This frame carries a robot's drawer tub, loaded with 5 kg, and slides 350 mm forward. Datum: drawer shut, y back from the robot's axle, z up from the frame's underside. Slides face it at x ±135.4, with M4 fixings at y −150 and 155, z 28. The tub's foot, 245 × 273 mm, is centred at y −48, with holes for M4 at ±90, ±105. The drawer front's cheeks fit inside at x ±133.5, with M4 threads at y −184, z 16 and 62. A rack lies along the left side from y −169 to 202 at z 61, with five M3 threads 85 mm apart from y −154; its fixed pinion is at y −159.6. On the right, a 10 mm square bolt enters at y −50, z 72, and 6 mm magnets sit at y 90 and 190, z 55.5. A wall at y 132 has openings for the sides only. A guest may lean 150 N on the front, at y −252. Make 200 a year.

A U of 1.9 mm 5052 aluminium, laser cut and bent twice, fills the 1.9 mm between the slides and the front's cheeks. It is 270.8 mm wide with sides 86 mm high.

The sides run from y −198 to 202. Fully open, the pinion meets the rack at −159.6 + 350 = y 190.4, so the rack needs backing that far. The floor and the lowest 6 mm of the sides stop at y 126, short of the wall.

A 150 N lean acts 102 mm ahead of the front slide screws. With 305 mm between screws, the front pair takes 200 N and the rear pair 50 N. These and the tub's screws go into clinch nuts.

The bolt's window is 12 × 13 mm, to allow for play and sag in the slides. Its rear edge is the catch, 0.5 mm behind the bolt. A 150 × 200 mm opening under the tub saves weight, and the tub's four fixings stay outside it.

The part in FreeCAD (millimetres):

```python
"""Carrier."""

import math

import FreeCAD as App
import Part
from FreeCAD import Vector

X, Y, Z = Vector(1, 0, 0), Vector(0, 1, 0), Vector(0, 0, 1)


def pair(x, y):
    return [(x, y), (-x, y)]


def four(x, y):
    return pair(x, y) + pair(x, -y)


def moved(points, by):
    return [(x + by[0], y + by[1]) for x, y in points]


SHEET_T = 1.9
CLEAR = {3: 3.4, 4: 4.5, 5: 5.5, 6: 6.6, 8: 9}
CLINCH_HOLE = {3: 4.2, 4: 5.4}
BOND = 0.1
POST = 20
POST_X = 160
WALL_X = POST_X - POST / 2
BAY_X = WALL_X - SHEET_T
TRAVEL = 350  # from shut to fully open
SLIDE_H = 45
SLIDE_W = 12.7
SLIDE_Z = 28
SLIDE_MOVING = (-150, 155)
CARRIER_X, CARRIER_YS, CARRIER_H, CARRIER_TAIL = BAY_X - SLIDE_W, (-198, 126), 86, 202  # its sides run on through the rear wall
MOUNT_Y = -184
MOUNT_ZS = (16, 62)
TUB_Y = -48
TUB_HOLES = four(90, 105)
RACK_Y = -169
RACK_Z = 61
RACK_HOLES = range(15, 356, 85)
LATCH_Y = -50
LATCH_Z = 72
BOLT_W = 10
RACK_YS = [RACK_Y + y for y in RACK_HOLES]
END_YS = (90, -160)
END_SWITCH = (6, 20, 10)
MAGNET_YS, MAGNET_Z = (END_YS[0], END_YS[1] + TRAVEL), SLIDE_Z + SLIDE_H / 2 + END_SWITCH[2] / 2
MAGNET_D = 6


def block(xs, ys, zs):
    return Part.makeBox(abs(xs[1] - xs[0]), abs(ys[1] - ys[0]), abs(zs[1] - zs[0]), Vector(min(xs), min(ys), min(zs)))


def span(size, middle=0):
    return middle - size / 2, middle + size / 2


def rounds(points, d, z0, z1, way=Z):
    """A cylinder from z0 to z1 along way at each point."""
    return [Part.makeCylinder(d / 2, z1 - z0, p + way * z0, way) for p in points]


def rounded(box, r, way):
    """A box with its edges along way rounded."""
    edges = [e for e in box.Edges if abs((e.Vertexes[1].Point - e.Vertexes[0].Point).dot(way)) > 0.001]
    return box.makeFillet(r, edges)


def bent(x, z, r):
    """One face of the bent sheet in section, from top left to top right."""
    y = CARRIER_YS[0]
    k = r * (1 - math.sqrt(0.5))
    return [
        Part.LineSegment(Vector(-x, y, CARRIER_H), Vector(-x, y, z + r)).toShape(),
        Part.Arc(Vector(-x, y, z + r), Vector(-x + k, y, z + k), Vector(-x + r, y, z)).toShape(),
        Part.LineSegment(Vector(-x + r, y, z), Vector(x - r, y, z)).toShape(),
        Part.Arc(Vector(x - r, y, z), Vector(x - k, y, z + k), Vector(x, y, z + r)).toShape(),
        Part.LineSegment(Vector(x, y, z + r), Vector(x, y, CARRIER_H)).toShape(),
    ]


def folded(t):
    """The section of the sheet, bent with an inner radius of its thickness."""
    y = CARRIER_YS[0]
    inner_x = CARRIER_X - t
    right = Part.LineSegment(Vector(CARRIER_X, y, CARRIER_H), Vector(inner_x, y, CARRIER_H)).toShape()
    left = Part.LineSegment(Vector(-inner_x, y, CARRIER_H), Vector(-CARRIER_X, y, CARRIER_H)).toShape()
    outside = bent(CARRIER_X, 0, 2 * t)
    inside = bent(inner_x, t, t)
    return Part.Face(Part.Wire(outside + [right] + inside[::-1] + [left]))


carrier = folded(SHEET_T).extrude(Y * (CARRIER_TAIL - CARRIER_YS[0]))
carrier = carrier.cut(block(span(400), (CARRIER_YS[1], CARRIER_TAIL), (0, 6)))

cuts = [rounded(block(span(150), span(200, TUB_Y), (0, SHEET_T)), 25, Z)]
cuts += rounds([Vector(x, y, 0) for x, y in moved(TUB_HOLES, (0, TUB_Y))], CLINCH_HOLE[4], -1, 5)
cuts += rounds([Vector(0, y, SLIDE_Z) for y in SLIDE_MOVING], CLINCH_HOLE[4], -200, 200, X)
cuts += rounds([Vector(0, MOUNT_Y, z) for z in MOUNT_ZS], CLEAR[4], -200, 200, X)
cuts += rounds([Vector(0, y, RACK_Z) for y in RACK_YS], CLEAR[3], 0, 200, X)
cuts += rounds([Vector(0, y, MAGNET_Z) for y in MAGNET_YS], MAGNET_D + 2 * BOND, 0, 200, -X)
# for the bolt, with room for the slides' play and sag; the rear edge is the catch
cuts.append(rounded(block((-200, 0), span(BOLT_W + 2, LATCH_Y - 0.5), span(BOLT_W + 3, LATCH_Z)), 1, X))

for c in cuts:
    carrier = carrier.cut(c)

result = carrier
Part.show(result)
```
